A ceiling-hung X-ray stand swings about a vertical axis. A worm gear motor turns a large spur wheel on the stand through the small gear wanted here.

- Wheel: 124 teeth, module 3, 20° pressure angle, face 24 mm, in 42CrMo4. Centre distance 213 mm.
- Motor shaft: 25 mm diameter, ending 27.5 mm from its shoulder, with one key 8 × 7 × 25 that stands 3 mm proud.
- Measured from that shoulder, the wheel's teeth lie between 1 and 25 mm.
- A washer 40 mm across, under an M8 screw in the shaft's end, must clamp the gear against the shoulder.
- Torque: 46 N m rated, 115 N m at peak, both ways, at 9 rpm.
- The mesh needs some backlash, as the centre distance is not adjustable.
- 60 a year.

The centre distance fixes the teeth: 2 × 213/3 − 124 = 18, just enough to hob without undercut.

At peak the tooth force is 115/0.027 = 4.3 kN. Over the wheel's 24 mm face, with a form factor of 0.31, the root sees about 190 MPa. Over the stand's 180° swing each of these teeth meets the wheel three or four times, a wheel tooth once at most, so the pinion is case-hardened 16MnCr5. It is turned, broached and hobbed, and the bore is ground after hardening.

The body is 28 mm long. That covers the wheel's face at both ends and stands 0.5 mm past the shaft, so the washer clamps the gear and not the shaft. The keyway is 8 mm wide and 3.3 mm deep, leaving about 7 mm of steel between its corner and the tooth roots. The key's side carries 115/0.0125/(3 × 25) = 123 MPa at peak.

Teeth are 0.15 mm thinner than nominal for backlash. Chamfers of 0.8 mm lead the shaft in from either end.

CAD program (CadQuery, mm):

```python
"""Pinion."""

import math
import cadquery as cq

LEAD_IN = 0.8
MODULE, BACKLASH, PINION_W = 3, 0.15, 28
SWIVEL_PINION = 18
KEY_W = 8
KEYWAY = 3.3
LIGHT_END_D = 25


def polar(radius, angle):
    return (radius * math.cos(math.radians(angle)), radius * math.sin(math.radians(angle)))


def gear_profile(teeth):
    """An involute spur gear of 20 degrees, a tooth on +x."""
    pitch, pressure = MODULE * teeth / 2, math.radians(20)
    base, root, tip = pitch * math.cos(pressure), pitch - 1.25 * MODULE, pitch + MODULE

    def half_tooth(r):
        roll = math.acos(min(base / r, 1))
        return math.degrees((math.pi * MODULE / 2 - BACKLASH) / (2 * pitch) + math.tan(pressure) - pressure - math.tan(roll) + roll)

    low = max(base, root)
    flank = (low + tip) / 2 - 0.4
    profile = cq.Workplane("XY").moveTo(*polar(root, -half_tooth(root)))
    for k in range(teeth):
        middle = 360 * k / teeth
        if low > root:
            profile = profile.lineTo(*polar(low, middle - half_tooth(low)))
        profile = (
            profile
            .threePointArc(polar(flank, middle - half_tooth(flank)), polar(tip, middle - half_tooth(tip)))
            .threePointArc(polar(tip, middle), polar(tip, middle + half_tooth(tip)))
            .threePointArc(polar(flank, middle + half_tooth(flank)), polar(low, middle + half_tooth(low)))
        )
        if low > root:
            profile = profile.lineTo(*polar(root, middle + half_tooth(root)))
        profile = profile.lineTo(*polar(root, middle + 360 / teeth - half_tooth(root)))
    return profile.close()


bore_r = LIGHT_END_D / 2

# the bore, with a lead-in at both ends
bore = (
    cq.Workplane("XZ")
    .polyline([
        (0, 0),
        (bore_r + LEAD_IN, 0),
        (bore_r, LEAD_IN),
        (bore_r, PINION_W - LEAD_IN),
        (bore_r + LEAD_IN, PINION_W),
        (0, PINION_W),
    ])
    .close()
    .revolve(360, (0, 0), (0, 1))
)
keyway = cq.Workplane("XY").box(bore_r + KEYWAY, KEY_W, PINION_W, centered=(False, True, False))

result = gear_profile(SWIVEL_PINION).extrude(PINION_W).cut(bore).cut(keyway)
```
